A carriage runs along a steel beam at 0.9 m/s. An inductive switch on it must notice a target near each end of the track, early enough for the brake to stop the carriage before the buffer.

Datum: the switch's centre when the carriage touches the buffer, with x toward the middle of the track.

- The switch must be tripped from x = 180 mm to x = 0.
- Switch: 12 mm across, flush type, 4 mm rated range. Its face passes 10 mm above the beam's flat top.
- On one side, a rail seat begins 15 mm from the switch's line.
- Guide blocks pass 13.5 mm above the beam, as near as 6 mm to that line.
- The beam is weldable mild steel and is painted afterwards.
- Indoors, in wood dust.
- 240 a year.

An inductive switch sees plain steel best, so the target is S235, the same as the beam, and can be welded on and painted with it. It needs no holes.

The switch's face is 10 mm above the beam but senses at 4 mm at most. A plate 8 mm thick leaves a 2 mm gap, half the rated range. It also stays 5.5 mm below the passing guide blocks.

The signal must last 180 mm. The plate is 190 mm long, so the switch is still 10 mm inside its end when the buffer is touched. At 20 mm wide it covers the 12 mm switch with 4 mm to spare on each side, and stays 5 mm off the rail seat.

It is laser-cut from plate, with 3 mm corner radii.

CAD program (CadQuery, mm):

```python
"""Travel flag. The origin is the middle of its underside, which lies on the beam at the brief's x = 85."""

import cadquery as cq

LUG_T = 8
TRAVEL_FLAG_L = 190
FLAG_W = 20

result = (
    cq.Workplane("XY")
    .box(TRAVEL_FLAG_L, FLAG_W, LUG_T, centered=(True, True, False))
    .edges("|Z")
    .fillet(3)
)
```
